One piece, two uses, in a lift-out rack for 48 sample tubes. The lower one locates the rack on the instrument's deck; the upper one is the floor the tubes stand on. That makes 200 a year.

Datum: the middle of the rack's front edge, x across, y to the rear.

- End plates are 90 wide and 4 thick; their inner faces are at y 4 and y 231. M3 x 10 countersunk screws come through each at x ±18, at the piece's mid-height.
- Deck pins, 5 mm across, at (0, 36) and (20, 198). They reach 5 mm above the lower piece's underside.
- Round-bottomed tubes, 16 mm across, stand at x ±9 and ±27, in 12 rows at 18 mm pitch from y 18.5. Full, they weigh about 1.1 kg together.

The rack is lifted out by hand every day and must go back one way round only. Solvent drips.

The load is trivial, so the threads in the edges set the thickness. M3 in 6 mm plate leaves 1.5 mm on either side, and 7 mm of depth suits the screws. The plate is 90 x 227 mm, flush with the end plates.

The two pin holes differ. The front one is 6.1 mm, for a 6 mm pin, and places the rack. The rear one is 5.3 mm, so it only stops the rack turning and forgives a small error in the pins' distance. Both have a lead-in of 0.5 mm underneath for setting down by feel. As the pins stand off centre, a turned rack does not drop on in its own place. With two 5 mm pins it would 20 mm further right, where each hole finds the other pin. The extraction module, 5 mm to the right of the rack, bars this only while it is in place; with it lifted out, the needle would draw from the wrong tubes. So the front pin is to be 6 mm, 0.7 mm too thick for the rear hole, and a turned rack stays over 4 mm up at the front. The deck's designer is asked for this pin and a hole in the deck to match; the rear pin stays at 5 mm.

In the upper position the holes are idle. They do no harm, since none lies under the centre of a tube, where a round bottom touches. So one drawing serves for both.

The blank is laser-cut from 6061-T6, drilled in a jig, tumbled to take off the edges for bare hands, and anodised.

CAD program (build123d, mm):

```python
"""Rack base."""

import math
from typing import NamedTuple
from build123d import *

REAR = (0, 1, 0)
FRONT = (0, -1, 0)
DOWN = (0, 0, -1)
CUT = Mode.SUBTRACT
HANGING = (Align.CENTER, Align.CENTER, Align.MAX)


def about(centre, size):
    return centre - size / 2, centre + size / 2


def extent(span):
    return span[1] - span[0]


def row(centre, pitch, count):
    return [centre + (k - (count - 1) / 2) * pitch for k in range(count)]


def facing(way, points):
    """Places whose z axis looks along way."""
    return [Plane(point, z_dir=way).location for point in points]


def pointing(way, points):
    """Seats of screws whose shanks point along way."""
    return facing(-Vector(way), points)


class Room(NamedTuple):
    """What a piece takes up in the machine; its lowest corner is the piece's origin."""
    x: tuple
    y: tuple
    z: tuple

    @property
    def at(self):
        return Location((self.x[0], self.y[0], self.z[0]))


class Screws(NamedTuple):
    """Like screws that do one job; grip is what lies between the seat and the thread."""
    name: str
    standard: str
    m: float
    length: float
    grip: float
    seats: list
    frames: list = [Location()]

    @property
    def places(self):
        return [outer * seat for outer in self.frames for seat in self.seats]

    @property
    def nuts(self):
        return [place * Location((0, 0, -self.grip), (180, 0, 0)) for place in self.places]


SUNK = "ISO10642"
PORT = 6.35  # 1/4-28 flat-bottom liquid port
PITCH = {3: 0.5, 4: 0.7, 5: 0.8, 6: 1, 8: 1.25, PORT: 0.907}
TAP_DRILL = {3: 2.5, 4: 3.3, 5: 4.2, 8: 6.8, PORT: 5.5}
LEAD_IN = 0.5  # chamfer at the mouth of every seat
DECK = Room((-20.5, 260.5), (-348, -3.5), (75, 80))
MODULE_X, MODULE_Y = row(120, 95, 3), -335
MODULE_WIDTH = 90
MODULE_DEPTH = 235
END_PLATE = 4
MODULES = [Location((x, MODULE_Y, DECK.z[1])) for x in MODULE_X]
SAMPLE_MODULE = MODULES[0]
MODULE_INSIDE = (END_PLATE, MODULE_DEPTH - END_PLATE)
SHELF = 6
SHELF_SCREW_SPAN = 36
RACK_BASE_Z = 7
PIN_D = (6, 5)  # front and rear: the rear hole does not let the front pin in, so a turned rack can't seat
SAMPLE_PINS = ((0, 36), (20, 198))


def end_seats(points):
    """Screws through both end plates of a rack module, at (x, z)."""
    return pointing(REAR, [(x, 0, z) for x, z in points]) + pointing(FRONT, [(x, MODULE_DEPTH, z) for x, z in points])


SHELF_X = row(0, SHELF_SCREW_SPAN, 2)
RACK_BASE_SCREWS = Screws("Rack base screw", SUNK, 3, 10, END_PLATE, end_seats([(x, RACK_BASE_Z) for x in SHELF_X]), [SAMPLE_MODULE])


def datum(place):
    """Lets sizes of the machine be used in a piece whose origin lies at place."""
    return Locations(place.inverse())


def block(x, y, z, mode=Mode.ADD, radius=0, axis=Axis.Z):
    """A block between limits; radius rounds its edges along the axis."""
    solid = Solid.make_box(extent(x), extent(y), extent(z), Plane((x[0], y[0], z[0])))
    add(solid.fillet(radius, solid.edges().filter_by(axis)) if radius else solid, mode=mode)


def holes(places, d, depth):
    with Locations(*places):
        Cylinder(d / 2, depth, align=HANGING, mode=CUT)


def seats(places, d, depth):
    """Reamed or bored holes with a lead-in."""
    with Locations(*places):
        Cylinder(d / 2, depth, align=HANGING, mode=CUT)
        Cone(d / 2, d / 2 + LEAD_IN, LEAD_IN, align=HANGING, mode=CUT)


def tapped(places, m, depth):
    """Tapped holes, drilled two pitches deeper than their thread."""
    holes(places, m, depth)
    holes(places, TAP_DRILL[m], depth + 2 * PITCH[m])


def thread(screws, through=0):
    """The tapped holes that screws go into: blind, or through a wall so thick."""
    mouths = [place * Pos(0, 0, -screws.grip) for place in screws.places]
    if through:
        holes(mouths, screws.m, through)
    else:
        tapped(mouths, screws.m, math.ceil(screws.length - screws.grip + 1.5 * PITCH[screws.m]))


def shelf_blank():
    """A shelf with the threads for both end plates."""
    block(about(0, MODULE_WIDTH), MODULE_INSIDE, about(0, SHELF))
    with datum(SAMPLE_MODULE * Pos(0, 0, RACK_BASE_Z)):
        thread(RACK_BASE_SCREWS)


def pin_seats(pins, z):
    """The front pin places a rack, and the rear one keeps it from turning."""
    for (x, y), d, play in zip(pins, PIN_D, (0.1, 0.3)):
        seats(facing(DOWN, [(x, y, z[0])]), d + play, extent(z))


with BuildPart() as base:
    shelf_blank()
    pin_seats(SAMPLE_PINS, about(0, SHELF))

result = base.part
```
